- Ties the top of a moulded housing to the metal frame inside, so that the housing doesn't give when someone pushes the controls on its sloping face.
- Push: 40 N square to a face at 45 degrees, shared by two stays. At the side of the controls it puts 24 N rearward and 24 N down on the nearer one.
- Datum: the frame's top face (z = 0) and the end face of the housing's boss (y = 0, y to the rear).
- Boss: 8 mm in diameter, with an M3 insert at z = 51, entered from behind.
- Frame: M3 thread at y = 15, directly behind the boss. A guide rod's end lies 1 mm below the surface at y = 4.
- The moulding may be off by 1 mm in height and in reach.
- Room: 23.7 mm to the rear, where the head of an M5 screw stands on the frame, and 65 mm up.
- 400 a year.

A bent angle joins two screws at right angles. I cut it from 1.5 mm DC01 and fold it once. The arm is 16 mm wide and 57 mm high, and the foot is 21 mm long.

The push of 24 N acts about 48 mm above the bend. That is 1.15 N m on a section of 16 x 1.5 mm, about 190 MPa, and the stay gives by roughly 1.6 mm at the boss: 0.9 mm is the arm's own bending, and 0.7 mm comes from the foot, which lifts a little between the bend and its screw and tilts the arm. Soft DC01 can yield at that, so it is to be tested together with the moulding, which takes part of the push. Sheet of 1 mm would see 430 MPa and stay bent.

Moulded bosses don't land exactly, so both holes are slots of 5.4 x 3.4 mm. The one in the foot runs fore and aft, the one in the arm up and down, and each gives 1 mm either way. The foot lies flat over the rod's end, which is sunk. The arm's upper corners are rounded to 3 mm, since hands reach in here during assembly. Tumbling takes off the burrs before the black powder coat.

CAD program (OpenSCAD, mm):

```openscad
// Tower stay.

$fn = 96;

DECK_Z = 68;
CLEARANCE_3 = 3.4;
UPRIGHT_H = 143;
TOP_T = 8;
TOP_Z = DECK_Z + UPRIGHT_H + TOP_T;
SHEET_T = 1.5;
BEND_R = 1.5;
STAY_Z = 270;
STAY_W = 16;
STAY_FOOT = 21;
STAY_HOLE_Y = 15;
STAY_END = 6;
STAY_R = 3;
STAY_SLOT = 5.4;
STAY_RISE = STAY_Z - TOP_Z;
eps = 0.01;

function arc(c, r, from, to, n = 24) =
    [for (i = [0:n]) let (a = from + (to - from) * i / n) c + r * [cos(a), sin(a)]];

// The section of a bent angle: its outer corner at the origin, its legs along +x and +y.
module angle_section(long, high, t) {
    bend = [BEND_R + t, BEND_R + t];
    polygon(concat(
        arc(bend, BEND_R + t, 180, 270),
        [[long, 0], [long, t]],
        arc(bend, BEND_R, 270, 180),
        [[t, high], [0, high]]
    ));
}

// The stay from the front, its top corners rounded.
module front_outline() {
    high = STAY_RISE + STAY_END;
    hull() {
        translate([-STAY_W / 2, -eps])
            square([STAY_W, eps]);
        for (side = [-1, 1])
            translate([side * (STAY_W / 2 - STAY_R), high - STAY_R])
                circle(r = STAY_R);
    }
}

// A cutter through the sheet, its slot long in y.
module slot(overall, width) {
    translate([0, 0, -eps])
        linear_extrude(SHEET_T + 2 * eps)
            hull()
                for (side = [-1, 1])
                    translate([0, side * (overall - width) / 2])
                        circle(d = width);
}

module stay() {
    difference() {
        intersection() {
            rotate([90, 0, 90])
                linear_extrude(STAY_W + 2 * eps, center = true)
                    angle_section(STAY_FOOT, STAY_RISE + STAY_END + eps, SHEET_T);
            translate([0, STAY_FOOT + eps, 0])
                rotate([90, 0, 0])
                    linear_extrude(STAY_FOOT + 2 * eps)
                        front_outline();
        }
        // slots set its reach and its height
        translate([0, STAY_HOLE_Y, 0])
            slot(STAY_SLOT, CLEARANCE_3);
        translate([0, 0, STAY_RISE])
            rotate([-90, 0, 0])
                slot(STAY_SLOT, CLEARANCE_3);
    }
}

stay();
```
